- Holds a whiteboard marker in a drawing robot and rocks to lift it. Pupils change markers by hand.
- Marker, measured up from its tip: neck 9 mm to 22.5 mm, then a shoulder 0.5 mm high to the 10 mm barrel.
- Fixed pivot pin, 3 mm, square to the marker: 45 mm up from the tip and 29.2 mm ahead of the marker's axis. Frame walls 24 mm apart; a 15 mm wide slot round the marker.
- Lifted, the marker leans 30°, its top towards the pin. From the pin, a level cam track then lies 47.5 mm behind and 8 mm up. It is 2.4 mm wide and turns beneath.
- A 4.6 mm spring presses down 40.5 mm behind the pin, from 13 mm up.
- It swings 8° down from there, moved by only 14 N mm.
- Thumb push: 50 N along the marker, 31 N of it at the cam.
- 20,000 a year.

With only 14 N mm to lower the pen, friction has to stay small. Acetal slides well on the steel pin and the cam, and it is springy enough to grip the marker. It is moulded with a core through the bore.

The marker's shoulder lands on a closed ring with a 9.1 mm bore, so a thumb's push goes into solid material. Above it, U-shaped slits free two fingers, 18 mm long and 9 mm wide. Their four pads reach 0.4 mm into the barrel's radius. Four ribs centre the barrel higher up.

A ribbed arm leads to the hub, 23.6 mm long for a steady nib and 0.4 mm shorter than the gap between the walls at the pin. Its bore is reamed to 3.05 mm.

Behind the sleeve a 2.6 mm thick toe with a rounded sole rides on the cam. On top it carries a round seat with a pip that centres the spring.

The part in build123d (millimetres):

```python
"""Pen sleeve. A tube with two fingers, on a ribbed arm with a long hub. Behind it, the toe rides on the cam and carries the spring.
z runs up the marker from its tip, and y square to it, away from the pin. Only the places of the pin, toe and spring (PIVOT_, TOE_ and SPRING_Y or _Z)
are given level and upright, from the point where the lowered nib meets the paper; PEN turns the one into the other."""

import math
from build123d import *

THIN = 1.8  # wall of the smaller mouldings
RIB = 1.2
PIVOT_Y = -45
PIVOT_Z = 28.5
PIVOT_D = 3
PIVOT_PLAY = 0.05
PEN_LEAN, NIB_AT = 25, (0.5, 0.1)  # lean and tip of the lowered marker, whose round nib touches the paper at y = 0
PEN_RAISE = 5
MARKER_D = 10
NECK_D = 9
SHOULDER = 22.5
SLEEVE_S, SLEEVE_TOP, SLEEVE_R, SLEEVE_END_R, SLEEVE_BORE_R, BARREL_R, RING_BORE_R = 20, 67, 7.1, 6.4, 5.15, 5.05, 4.55
RING_S = SHOULDER + RING_BORE_R - NECK_D / 2
FINGER_S, FINGER_L, FINGER_W, FINGER_SLIT, GRIP, GRIP_L, PAD_ANGLE = 24, 18, 9, 1.2, 0.4, 2.5, 45  # they hold the marker with 5 N
ROCKER_HUB_D, ROCKER_HUB_L, ARM_S, ARM_W = 6.6, 23.6, (33, 63), 8
TOE_Z, TOE_H, TOE_T, TOE_END_Y, TOE_HEEL_Y = 36.5, 5, 2.6, 4.6, -2.8  # it rides on the cam
SPRING_Y = -4.5
SPRING_D = 4.6
SPRING_PIP = 2
GUIDE_DRAFT = 0.6
PIVOT = Pos(0, PIVOT_Y, PIVOT_Z)
PEN = PIVOT * Rot(PEN_RAISE, 0, 0) * PIVOT.inverse() * Location((0, *NIB_AT), (PEN_LEAN, 0, 0))
ROCKER_HUB = PEN.inverse() * PIVOT  # in the sleeve


def tan(degrees):
    return math.tan(math.radians(degrees))


def row(count, pitch):
    return [(k - (count - 1) / 2) * pitch for k in range(count)]


def turned(outline):
    """A solid of revolution about z through (radius, z) points."""
    with BuildPart(mode=Mode.PRIVATE) as body:
        with BuildSketch(Plane.XZ):
            Polygon(*outline, align=None)
        revolve(axis=Axis.Z)
    return body.part


def finger_slits():
    """A U-shaped slit in each side frees a finger."""
    with BuildPart(mode=Mode.PRIVATE) as slits:
        with BuildSketch(Plane.YZ):
            with Locations((0, RING_S)):
                Rectangle(FINGER_W + 2 * FINGER_SLIT, FINGER_S - RING_S + 0.5, align=(Align.CENTER, Align.MIN))
            with Locations(*[(v, (RING_S + FINGER_S + FINGER_L) / 2 + 0.25) for v in row(2, FINGER_W + FINGER_SLIT)]):
                SlotOverall(FINGER_S + FINGER_L - RING_S - 0.5, FINGER_SLIT, rotation=90)
            with Locations((0, FINGER_S)):
                Rectangle(FINGER_W, 2, align=(Align.CENTER, Align.MIN), mode=Mode.SUBTRACT)
        extrude(amount=SLEEVE_R + 1, both=True)
    return slits.part


def sleeve_bore():
    """A drafted bore that ends on a closed ring, the marker's seat. Four ribs centre the barrel, and rise to pads that grip it on the fingers' tips."""
    mouth, pad = SLEEVE_BORE_R + (SLEEVE_TOP - RING_S) * tan(0.52), MARKER_D / 2 - GRIP
    with BuildPart(mode=Mode.PRIVATE) as bore:
        with BuildSketch(Plane.XZ):
            Polygon((0, SLEEVE_S), (RING_BORE_R, SLEEVE_S), (RING_BORE_R, RING_S), (SLEEVE_BORE_R, RING_S), (mouth, SLEEVE_TOP - 0.6), (mouth + 0.6, SLEEVE_TOP),
                    (0, SLEEVE_TOP), align=None)
        revolve(axis=Axis.Z)
        for turn in (PAD_ANGLE, -PAD_ANGLE, 180 + PAD_ANGLE, 180 - PAD_ANGLE):
            with BuildSketch(Plane.XZ.rotated((0, 0, turn))):
                Polygon((pad, RING_S), (SLEEVE_R, RING_S), (SLEEVE_R, SLEEVE_TOP), (BARREL_R, SLEEVE_TOP - 3), (BARREL_R, FINGER_S + GRIP_L + 2.5),
                        (pad, FINGER_S + GRIP_L), align=None)
            extrude(amount=RIB / 2, both=True, mode=Mode.SUBTRACT)
    return bore.part


def hub_bore():
    """Cored small, then drilled and reamed."""
    r, end = (PIVOT_D + PIVOT_PLAY) / 2, ROCKER_HUB_L / 2
    return ROCKER_HUB * Rot(0, 90, 0) * turned([(0, -end), (r + 0.4, -end), (r, 0.4 - end), (r, end - 0.4), (r + 0.4, end), (0, end)])


reamed = True

_, hub_v, hub_s = ROCKER_HUB.position
hub_r, end = ROCKER_HUB_D / 2, ROCKER_HUB_L / 2
with BuildPart() as arm:
    with BuildSketch(Plane.YZ) as outline:
        Polygon((hub_v - 1, hub_s - hub_r + 0.8), (1 - SLEEVE_R, ARM_S[0]), (1.5 - SLEEVE_R, ARM_S[0] + 1), (1.5 - SLEEVE_R, ARM_S[1]), (hub_v - 1.3, hub_s + hub_r - 1), align=None)
    extrude(amount=end, both=True, taper=GUIDE_DRAFT)
    with BuildSketch(Plane.YZ, mode=Mode.PRIVATE) as pocket:
        Polygon((hub_v - 1, hub_s - hub_r + 0.8), (0, ARM_S[0] - 2.6), (0, ARM_S[1] + 3.7), (hub_v - 1.3, hub_s + hub_r - 1), align=None)
        offset(amount=-THIN, kind=Kind.INTERSECTION)
    for side in (-1, 1):
        extrude(Pos(side * THIN / 2, 0) * pocket.sketch, amount=end, dir=(side, 0, 0), taper=-GUIDE_DRAFT, mode=Mode.SUBTRACT)
    with BuildSketch(Plane.XY.offset(SLEEVE_S)):
        Polygon((1 - end, hub_v - hub_r), (end - 1, hub_v - hub_r), (end - 1, hub_v + 1), (ARM_W / 2, 1.5 - SLEEVE_R), (-ARM_W / 2, 1.5 - SLEEVE_R), (1 - end, hub_v + 1), align=None)
    extrude(amount=SLEEVE_TOP, mode=Mode.INTERSECT)
level = lambda v, s: tuple((PEN * Pos(0, v, s)).position)[1:]
with BuildPart() as toe:  # drawn level, as it lies with the pen raised
    seat = TOE_Z + TOE_H
    with BuildSketch(Plane.YZ):
        Polygon(level(SLEEVE_R - 1, RING_S), level(SLEEVE_R, RING_S + 1), (TOE_HEEL_Y, TOE_Z), (TOE_END_Y, TOE_Z), (TOE_END_Y, seat - 2), (SPRING_Y + 3, seat),
                (SPRING_Y - 3.2, seat), level(SLEEVE_R - 1, FINGER_S + FINGER_L + 12), align=None)
    extrude(amount=TOE_T / 2, both=True)
    fillet(toe.edges().filter_by(Axis.Y).filter_by_position(Axis.Z, TOE_Z - 0.1, TOE_Z + 0.1), TOE_T / 2 - 0.3)
    with Locations((0, SPRING_Y)):
        add(turned([(0, seat - 2.4), (TOE_T / 2 - 0.2, seat - 2.4), (SPRING_D / 2 + 0.4, seat - 1), (SPRING_D / 2 + 0.4, seat), (SPRING_D / 2 - 0.5, seat),
                    (SPRING_D / 2 - 1.2, seat + SPRING_PIP), (0, seat + SPRING_PIP)]))
with BuildPart() as sleeve:
    with BuildSketch(Plane.XZ):
        Polygon((0, SLEEVE_S), (SLEEVE_END_R, SLEEVE_S), (SLEEVE_R, RING_S - 0.6), (SLEEVE_R, SLEEVE_TOP), (0, SLEEVE_TOP), align=None)
    revolve(axis=Axis.Z)
    add(finger_slits(), mode=Mode.SUBTRACT)
    add(arm.part)
    add(PEN.inverse() * toe.part)
    with Locations(ROCKER_HUB * Rot(0, 90, 0)):
        add(turned([(0, -end), (hub_r - 0.8, -end), (hub_r - 0.15, 0.8 - end), (hub_r, 0), (hub_r - 0.15, end - 0.8), (hub_r - 0.8, end), (0, end)]))
    add(sleeve_bore(), mode=Mode.SUBTRACT)
    if reamed:
        add(hub_bore(), mode=Mode.SUBTRACT)

result = sleeve.part
```
